- Carries the coil that opens a spring-closed brake, and insulates it from the steel magnet body.
- It lies in a ring groove: 58 mm inside diameter, 84 mm outside, 13 mm deep from the pole faces.
- A steel armature closes on the pole faces, so nothing may stand proud of them.
- The coil has 690 turns of 0.335 mm enamelled wire, takes 24 V and 19 W, and is wound straight on to this part.
- Bobbin and coil are then potted in the groove with epoxy.
- Class F wire; the coil gets hot when the brake is held open for hours.
- Wanted: 20,000 a year.

Every tenth of a millimetre of wall is lost to copper, yet the wall must mould and insulate. I take 1.4 mm in PBT with 30 % glass, which resists heat, and in its flame-retardant V0 grade, because the plain one burns.

The bobbin is 12.5 mm high, so it stays 0.5 mm below the pole faces, and it has 0.2 mm of radial room on each side of the groove. That leaves about 11 x 9.7 mm for the winding. The copper is 690 × 0.088 = 61 mm², a little under 60 % of it.

The space between the cheeks is an undercut for a mould that opens along the axis. The mould therefore parts across it, and the cheeks thin from 1.4 mm at the parting to about 1 mm at the sides as draft. Slides form the bore and the end faces.

A 0.7 mm radius joins cheeks and core, and the bore's mouths are rounded to 2.1 mm to keep the wall even there. The gate sits on a flat 0.5 mm deep in the rim, so its stub clears the groove's wall.

CAD program (build123d, mm):

```python
"""Bobbin. The cheeks thin toward both sides of the parting on x = 0.

The end on z = 0 lies 0.5 below the pole faces, and z runs into the groove.
"""

import math
from build123d import *

DRAFT = 0.6  # degrees, on the cheeks' inner faces
CORE_DRAFT = 2.5  # degrees, where lean() is given no other; no face here uses it, and the bore has 1
COIL_GROOVE = (58, 84, 13)  # inside, outside, depth
BOBBIN_T, BOBBIN_PLAY = 1.4, 0.2
BOBBIN_R = BOBBIN_T / 2  # where the cheeks meet the core; the bore's mouths are rounded by one wall more
GATE_FLAT = 0.5  # on the rims of the cheeks: the gate's vestige stays clear of the groove's wall
ON_FLOOR = (Align.CENTER, Align.CENTER, Align.MIN)


def lean(height, degrees=CORE_DRAFT):
    return height * math.tan(math.radians(degrees))


def outline(corners, plane=Plane.XY):
    """A face through corners; a third number rounds that corner."""
    with BuildSketch(plane) as face:
        with BuildLine():
            Polyline(*[corner[:2] for corner in corners], close=True)
        make_face()
        for radius in sorted({corner[2] for corner in corners if len(corner) > 2}):
            rounded = [corner[:2] for corner in corners if corner[2:] == (radius,)]
            fillet([v for v in face.vertices() if any(math.dist((v.X, v.Y), at) < 1e-6 for at in rounded)], radius)
    return face.sketch


def half_section(*corners):
    """A face to revolve about z, through (radius, height) corners."""
    return outline(corners, Plane.XZ)


def bore_section(path):
    return half_section(*path, (0, path[-1][1]), (0, path[0][1]))


BOBBIN_IN, BOBBIN_OUT, BOBBIN_H = COIL_GROOVE[0] / 2 + BOBBIN_PLAY, COIL_GROOVE[1] / 2 - BOBBIN_PLAY, COIL_GROOVE[2] - 0.5
BOBBIN_CORE, BOBBIN_RIM_T = BOBBIN_IN + BOBBIN_T, BOBBIN_T - lean(BOBBIN_OUT + 1, DRAFT)
BOBBIN_MOUTH_R, BOBBIN_GATE = BOBBIN_R + BOBBIN_T, BOBBIN_OUT - GATE_FLAT

with BuildPart() as bobbin:
    Cylinder(BOBBIN_OUT, BOBBIN_H, align=ON_FLOOR)
    cheek = [(-BOBBIN_OUT - 1, BOBBIN_RIM_T), (0, BOBBIN_T), (BOBBIN_OUT + 1, BOBBIN_RIM_T)]
    extrude(outline(cheek + [(x, BOBBIN_H - z) for x, z in cheek[::-1]], Plane.XZ), amount=BOBBIN_OUT + 1, both=True, mode=Mode.SUBTRACT)
    Cylinder(BOBBIN_CORE, BOBBIN_H, align=ON_FLOOR)
    fillet([edge for edge in bobbin.edges().filter_by(GeomType.ELLIPSE) if math.hypot((edge @ 0.5).X, (edge @ 0.5).Y) < BOBBIN_CORE + 1], BOBBIN_R)
    revolve(bore_section([(BOBBIN_CORE + 1, -1), (BOBBIN_CORE + 1, 0), (BOBBIN_IN, 0, BOBBIN_MOUTH_R), (BOBBIN_IN + lean(BOBBIN_H, 1), BOBBIN_H, BOBBIN_MOUTH_R), (BOBBIN_CORE + 1, BOBBIN_H), (BOBBIN_CORE + 1, BOBBIN_H + 1)]),
            Axis.Z, mode=Mode.SUBTRACT)
    fall = lean(BOBBIN_OUT, 1)
    flat = [(-BOBBIN_OUT, BOBBIN_GATE - fall), (0, BOBBIN_GATE), (BOBBIN_OUT, BOBBIN_GATE - fall), (BOBBIN_OUT, BOBBIN_OUT + 1), (-BOBBIN_OUT, BOBBIN_OUT + 1)]
    extrude(outline(flat), amount=BOBBIN_H, dir=(0, 0, 1), mode=Mode.SUBTRACT)

result = bobbin.part
```
